- Carries a 0.8 kg safety laser scanner in the nose of a floor vehicle. Datum: centre line, vehicle's tail (y) and floor (z).
- The scanner's base is 80 × 80 mm, centred at y = 1470, with four M5 threads on a 60 mm square. It must stand at z = 80 to put the beam at 148 mm, level with a slot in the nose.
- It hangs from an 8 mm plate whose underside is at z = 108 and which ends at y = 1385. M5 threads are at x = ±30, y = 1350 and 1374.
- The nose's inner face is at y = 1512.
- Scanner and support come out together from below.
- The beam is used out to 3 m, so tilt matters more than strength.
- 300 a year; dust and vibration.

The support must step down 28 mm from the plate's underside to the scanner's base, and forwards past the plate's end. Two bends in one strip do that: a Z of S235, 90 mm wide, laser-cut, bent and powder coated.

Tilt sets the thickness. The scanner's 8 N acts 96 mm ahead of the front screws. Taking that moment over 100 mm of 90 × 4 mm strip gives about 0.0008 rad, or 2 mm at the end of a 3 m beam. In 2 mm sheet it would be eight times as much.

The bends can tilt the beam far more than the load does. Half a degree of error in each adds up to 1 degree at worst, or 52 mm at 3 m, and no thickness cures that. So the beam's height is measured at 3 m when the scanner is fitted, and put right with shim washers between shelf and scanner, at its front or rear pair of screws: 0.5 mm there moves the beam's end by 25 mm.

The upper flange lies flat under the plate, and the web drops at y = 1395, clear of the plate's end. The lower flange runs to y = 1508: 8 mm beyond the front scanner screws and 4 mm short of the nose. All eight holes are 5.5 mm, and every screw goes in from below.

CAD program (CadQuery, mm):

```python
"""Scanner shelf."""

import cadquery as cq

SCANNER_Y = 1470
SHELF_Z, SHELF_T, SHELF_W, SHELF_Y = 76, 4, 90, (1340, 1395, 1508)  # carries the scanner; its rear end, web and front end
SHELF_SCREWS = [(x, y) for x in (-30, 30) for y in (1350, 1374)]
CASTOR_H = 108
SCANNER_PITCH = (60, 60)
CLEAR = {3: 3.4, 4: 4.5, 5: 5.5, 6: 6.6, 8: 9, 10: 11}  # ISO 273


def grid(size, at=(0, 0)):
    """The four corners of a rectangle."""
    return [(at[0] + i * size[0] / 2, at[1] + j * size[1] / 2) for i in (-1, 1) for j in (-1, 1)]


def bends(*corners):
    """Selects the edges along X through the given (y, z) corners."""
    a, b = [cq.selectors.NearestToPointSelector((0, y, z)) for y, z in corners]
    return a + b


(rear, web, front), high, low = SHELF_Y, CASTOR_H - SHELF_T, SHELF_Z + SHELF_T
web_rear, web_front = web - SHELF_T / 2, web + SHELF_T / 2

# screwed under the 8 mm plate, so that the scanner comes out below
shelf = (
    cq.Workplane("YZ")
    .polyline([
        (rear, CASTOR_H), (web_front, CASTOR_H), (web_front, low), (front, low),
        (front, SHELF_Z), (web_rear, SHELF_Z), (web_rear, high), (rear, high),
    ])
    .close()
    .extrude(SHELF_W / 2, both=True)
    .edges(bends((web_rear, high), (web_front, low)))
    .fillet(SHELF_T)
    .edges(bends((web_front, CASTOR_H), (web_rear, SHELF_Z)))
    .fillet(2 * SHELF_T)
    .copyWorkplane(cq.Workplane("XY", origin=(0, 0, CASTOR_H)))
    .pushPoints(SHELF_SCREWS + grid(SCANNER_PITCH, (0, SCANNER_Y)))
    .hole(CLEAR[5])
)

result = shelf
```
